A generating set of about 31 kg stands on four rubber mounts inside a robot's hull, right above the track drives. Design the removable floor that carries the mounts.

Datum: hull centre line, and the line through the rear fixing screws; forward is positive.
- Hull walls are at ±222 mm. A ledge 26 mm wide runs along each, from −55 to +190 mm.
- The ledges have M8 threads at ±209 mm, at 0 and +135 mm.
- Mounts have M8 studs 20 mm long, pointing down, at x = −182 and +125 mm, at −33 and +167 mm.
- Gear reducers lie below, their tops 14 mm under the ledges' upper faces. The studs must not touch them.
- Allow for 3 g on rough ground, plus engine vibration.
- It must lift out for work on the drives.
- 300 a year.

A flat plate across both ledges is enough, and 8 mm S235 settles two things at once. The M8 studs get one diameter of thread, and they reach 12 mm below the plate, 2 mm short of the reducers. A thinner plate would use up that gap.

The plate is 442 × 245 mm, with 1 mm free at each wall, so it lifts out after four M8 screws. Their holes are 9 mm.

A window of 330 × 105 mm saves 2.2 kg. Behind it a 55 mm strip carries two mounts. At 3 g each mount bears about 230 N. The largest moment, at the +125 mm mount, is 17 N m. With the stud's hole taken off, the section modulus is 47 × 8² / 6 = 500 mm³, so the stress is about 33 MPa.

Laser cutting, drilling and tapping complete it; no weld or bend is needed.

The model, in FreeCAD:

```python
"""Engine tray. Here y runs backward, and the brief's line through the rear fixing screws is y = -575; +x is the robot's left, and z = 0 the plate's upper face."""

import FreeCAD as App
import Part
from FreeCAD import Vector

SIDES = (1, -1)
CLEAR = {3: 3.4, 4: 4.5, 5: 5.5, 6: 6.6, 8: 9, 10: 11, 12: 12.5}  # clearance holes
HULL_X = 226
HULL_T = 4
PLATE_T = 8
TRAY_Y = (-765, -520)
LEDGE_W = 26
BUFFERS = [(x, y) for x in (-182, 125) for y in (-742, -542)]
TRAY_SCREWS = [(s * (HULL_X - HULL_T - LEDGE_W / 2), y) for y in (-710, -575) for s in SIDES]


def block(x, y, z, radius=0.0):
    """A box between limits (a number: that size about 0), its edges along z rounded."""
    lo, hi = zip(*[sorted(v) if isinstance(v, tuple) else (-v / 2, v / 2) for v in (x, y, z)])
    box = Part.makeBox(*(b - a for a, b in zip(lo, hi)), Vector(*lo))
    if not radius:
        return box
    upright = [e for e in box.Edges if abs(e.tangentAt(e.FirstParameter).z) > 0.99]
    return box.makeFillet(radius, upright)


def bore(d, x, y, deep=12.0):
    """A cylinder along z, reaching deep to both sides of z = 0."""
    return Part.makeCylinder(d / 2, 2 * deep, Vector(x, y, -deep))


plate = block(2 * (HULL_X - HULL_T - 1), TRAY_Y, (-PLATE_T, 0), 6)
holes = [block(330, (-680, -575), 30, 20)]
holes += [bore(8, *p) for p in BUFFERS]
holes += [bore(CLEAR[8], *p) for p in TRAY_SCREWS]

result = plate.cut(holes)
Part.show(result)
```
